Behind a controller in a cabinet door, mains-carrying electronics must be out of a finger's reach when the door is open, yet lose their heat. Heights are from the board's rear face, places from its centre. The front part's case surrounds the board, 212.6 x 153.6 mm inside, with its rim at 8.4; each short side has two windows, 8.4 long, centred 32 above and below the middle, up to 2.95 high. Rows of plugs and a USB socket leave only the middle 124 mm of the height free. The electronics need 28 mm of headroom. A D-sub socket at (-96.5, 2), whose shell ends at 14, and a network socket at (-79.5, 7) must remain usable from behind. The part must come off for service without tools and must not press on the board. 3,000 a year.

I make a tray with snaps, injection moulded in flame-retardant PC-ABS with 2 mm walls. It is 212 x 123 mm, which fits the case with 0.3 a side and stays clear of the plugs and the USB socket, and 33 high, which leaves 31 inside.

Four barbs, 8 wide and 1 mm proud, catch in the case's windows. Four small ledges rest on the case's rim at 8.4, and the cover's edge ends 0.3 above the board, so the case takes the push, not the board.

At full height the cover would bury the D-sub shell by 19 mm. A bay sunk to 9 mm and open to the side brings both sockets within reach through their own openings.

Heat leaves through slots along the upper and lower edges, 31 and 25 of them, 3.2 and 4 mm wide, too narrow for a finger. They cut the corner between wall and back. The wall's inside leans 3 degrees there, so the mould's halves can shut on each other and the slots need no slides.

The mould half that forms the ledges' undersides also forms the wall below them. With the 1 degree of the other walls, that wall would lean the wrong way for it, an undercut of 0.14 mm. So the wall under each ledge thickens outward, from nothing at the cover's edge to 0.2 mm at the ledge. It leans 0.4 degrees the right way, stays 0.2 clear of the case, and needs no slide either. The thickening also widens toward the cover's edge, by 3 degrees a side, so the mould's halves can shut on each other here too.

CAD program (build123d, mm):

```python
"""Rear cover."""

from math import copysign
from build123d import *

DRAFT = 0.5
SHUT_OFF = 3
BEZEL = (246, 176)
CASE_D = 10
BOARD_T = 1.6
COVER, COVER_H, COVER_T, BAY_FLOOR = (212, 123), 33, 2, 9
BAY = [(-115, -31), (-99, -19), (-61, -19), (-61, 26), (-99, 26), (-115, 38)]
VENTS = {1: (31, 6.3), -1: (25, 7.9)}  # upper and lower edge: count, pitch
BARBS, BARB_W, BARB_H = (-32, 32), 8, 2.8
RESTS, REST, REST_Z = GridLocations(COVER[0], 90, 2, 2).locations, (4.4, 6), CASE_D - BOARD_T
SERIAL_AT = (-96.5, 2)
NETWORK_AT = (-79.5, 7)
ON = (Align.CENTER, Align.CENTER, Align.MIN)
CUT = Mode.SUBTRACT


def grown(size, by):
    return [side + 2 * by for side in size]


def both_sides(half):
    return half + [(-x, y) for x, y in reversed(half)]


def drafted(amount, angle=DRAFT, mode=Mode.ADD):
    """Extrudes the sketch along z, and drafts its sides from the sketch's plane."""
    prisms = extrude(amount=amount, dir=(0, 0, 1), mode=Mode.PRIVATE)
    box = prisms.bounding_box()
    neutral = Plane.XY.offset(box.min.Z if amount > 0 else box.max.Z)
    add([prism.draft(prism.faces().filter_by(Axis.Z, reverse=True), neutral, copysign(angle, amount)) for prism in prisms.solids()], mode=mode)


def cover_form(inset):
    """The rear cover as a solid, with the sunk bay of the data sockets."""
    with BuildPart() as form:
        with BuildSketch():
            RectangleRounded(*grown(COVER, -inset), 3 - inset / 2)
        drafted(COVER_H - inset, 1)
        with BuildSketch(Plane.XY.offset(COVER_H)):
            Polygon(*BAY, align=None)
            offset(amount=inset + 0.5, kind=Kind.INTERSECTION)
        drafted(BAY_FLOOR - inset - COVER_H, 2, mode=CUT)
        floor, end = (form.faces().sort_by_distance((x, 0, z))[0] for x, z in ((NETWORK_AT[0], BAY_FLOOR - inset), (BAY[2][0], COVER_H / 2)))
        fillet(floor.edges().sort_by(Axis.X)[1:] + end.edges().sort_by(SortBy.LENGTH)[:2], COVER_T / 2 + inset)
    return form.part


def cover_hollow():
    """The room inside the rear cover"""
    with BuildPart() as hollow:
        add(cover_form(COVER_T))
        with BuildSketch():  # behind the vents the walls lean further
            Rectangle(BEZEL[0], COVER[1] - 2 * COVER_T + 1.4)
        drafted(COVER_H, SHUT_OFF, mode=Mode.INTERSECT)
        fillet(hollow.edges().group_by(Axis.Z)[-1], COVER_T / 2)
    return hollow.part


def rest_feet():
    """Thickens the wall under the ledges, so that the mould's half draws out from below them."""
    half, edge = REST[1] / 2, COVER[0] / 2
    with BuildPart() as feet:
        with BuildSketch(Plane.YZ.offset(-BEZEL[0] / 2)), Locations([(rest.position.Y, 0) for rest in RESTS[:2]]):
            Polygon(*both_sides([(half + 0.44, 0), (half, REST_Z)]), align=None)  # the sides lean by SHUT_OFF
        extrude(amount=BEZEL[0])
        with BuildSketch(Plane.XZ.offset(-COVER[1] / 2)):  # the outer face leans out by 0.4 degrees
            Polygon(*both_sides([(edge, 0), (edge + 0.06, REST_Z)]), align=None)
        extrude(amount=COVER[1], mode=Mode.INTERSECT)
    return feet.part


side = COVER[0] / 2
with BuildPart() as cover:
    add(cover_form(0))
    with BuildSketch(*[Plane.XZ.offset(y) for y in BARBS]):
        Polygon(*both_sides([(side - 0.2, 0), (side + 1, BARB_H - 0.6), (side + 1, BARB_H)]), align=None)
    extrude(amount=BARB_W / 2, both=True)
    with BuildSketch(Plane.XY.offset(REST_Z)), Locations(RESTS):  # it rests on the bezel's case, clear of the thickest board
        Rectangle(*REST)
    drafted(COVER_T, 1)
    add(rest_feet())
    Box(*BEZEL, 0.3, align=ON, mode=CUT)
    add(cover_hollow(), mode=CUT)
    with BuildSketch(Plane.XY.offset(COVER_H)):
        for edge, (count, pitch) in VENTS.items():
            with Locations((0, edge * COVER[1] / 2)), GridLocations(pitch, 0, count, 1):
                Rectangle(pitch / 2, 10)
    drafted(-12, 1, mode=CUT)
    with BuildSketch(Plane.XY.offset(BAY_FLOOR)):
        with Locations(SERIAL_AT):
            Rectangle(13.5, 32)
        with Locations(NETWORK_AT):
            Rectangle(17.5, 22)
    extrude(amount=-COVER_T, mode=CUT)

result = cover.part
```
